The open top of a sheet-steel filter can needs a flange that its lid bolts down to. Measure from the can's axis and top edge.

- Can: 420 mm outside, 2 mm wall, joined to this piece gas-tight for good, level with the top edge.
- Lid: 470 mm across, held by eight M8 bolts at 45° on a 445 mm circle. Lock nuts, 13 mm across flats, sit underneath.
- Gasket: soft rubber, 6 mm thick, bore 424 mm, squeezed by about 5.6 kN per bolt.
- Internal pressure up to 50 kPa gauge lifts the lid with 7.1 kN.
- Nothing may stand out beyond 700 mm diameter.
- Inside: oily air to 80 °C. Outside: a pump room.
- Quantity: 300 a year.

The rim is a flat ring, laser cut from 5 mm plate with its holes. Between bolts, 175 mm apart, the soft gasket pushes back and bends it, so I use S355 for its higher yield.

The bore is 420.4 mm, which leaves 0.4 mm of play on the can for fit-up. The outside is 470 mm, like the lid, so the gasket is pressed over a land 23 mm wide.

The holes are 9 mm on the 445 mm circle. That leaves 8 mm of steel outside each hole and 7.8 mm inside, both more than the plate's thickness. The corners of the nuts stay 5 mm away from the can's wall, which is the room for the weld underneath.

How much squeeze remains midway between two bolts at 50 kPa has to be measured on the first housing.

The part in build123d (millimetres):

```python
"""Rim. z = 0 is its underside; its top, at z = 5, is level with the can's top edge."""

from build123d import *

SHELL_D = 420
PLATE_T = 5
FIT_UP = 0.4  # play on the diameter for the weld to the can; the kerf offset is set to suit each lot of cans
LID_D, LID_PCD, LID_HOLE, LID_BOLTS = 470, 445, 9, 8
RIM_BORE = SHELL_D + FIT_UP
LID_HOLES = LID_HOLE, PolarLocations(LID_PCD / 2, LID_BOLTS).locations
outside = LID_D
bore = RIM_BORE
height = PLATE_T
holes = LID_HOLES

with BuildPart() as part:
    with BuildSketch():
        Circle(outside / 2)
        Circle(bore / 2, mode=Mode.SUBTRACT)
        if holes:
            diameter, places = holes
            with Locations(*places):
                Circle(diameter / 2, mode=Mode.SUBTRACT)
    extrude(amount=height)

result = part.part
```
